A suspension arm on our camera dolly hinges between two plates, and I need the pin. The front plate is 12 mm thick and the rear one 10 mm; their outer faces are 116 mm apart. Both have reamed 8 mm holes in line. The arm brings two polymer bushes with an 8 mm bore, each 7.5 mm long and 0.1 mm from its plate.

The arm swings 11.5 degrees up and 5 degrees down. At twice the normal wheel load it pushes across the pin with about 420 N, shared by the two bushes. Wheels throw up dust and some damp. The pin goes in from the front and must come out again to change an arm. Eight go into each vehicle, so 400 a year.

The bushes sit close to the plates, so the pin is hardly bent. With 210 N on each, 3.85 mm from the plate's face, the moment is 0.81 N m. On a 7.97 mm shank that is 16 MPa, so strength doesn't decide the material. I choose 303 stainless, which turns easily and needs no coating that a bush would wear off.

The shank is 0.03 mm under the 8 mm holes and slips in by hand. An 11 mm head, 2 mm thick, stops it at the front plate. Behind the rear plate, a groove 6 mm in diameter and 0.8 mm wide takes a standard E-clip. It starts 116.1 mm from the head, 0.1 mm behind the plate, so the clip isn't forced against the plate. The clip is 0.7 mm thick and has another 0.1 mm in its groove, so the pin has 0.2 mm of end play. The shank ends at 119 mm with a 0.6 mm chamfer to find the second plate's hole.

The model, in CadQuery:

```python
"""Inner hinge pin."""

import cadquery as cq

PLAY = 0.1  # from the rear plate to the clip's groove
FIT = 0.03  # comes off a spigot or pin that slips into its bore
CASE_X = (-45, 49)
TOWER_T, ARM_PLATE_T = 12, 10
TOWER_X, ARM_PLATE_X = CASE_X[1] + TOWER_T, CASE_X[0] - ARM_PLATE_T  # their outer faces
PIN_D = 8

CLIP_GROOVE = 0.8
grip = TOWER_X - ARM_PLATE_X

pin_r = (PIN_D - FIT) / 2
groove_z = grip + PLAY
end_z = grip + 3

result = (
    cq.Workplane("XZ")
    .polyline([
        (0, -2),
        # head
        (5, -2),
        (5.5, -1.5),
        (5.5, 0),
        # shank
        (pin_r, 0),
        (pin_r, groove_z),
        # clip groove
        (3, groove_z),
        (3, groove_z + CLIP_GROOVE),
        # chamfered tip
        (pin_r, groove_z + CLIP_GROOVE),
        (pin_r, end_z - 0.6),
        (pin_r - 0.6, end_z),
        (0, end_z),
    ])
    .close()
    .revolve(360, (0, 0, 0), (0, 1, 0))
)
```
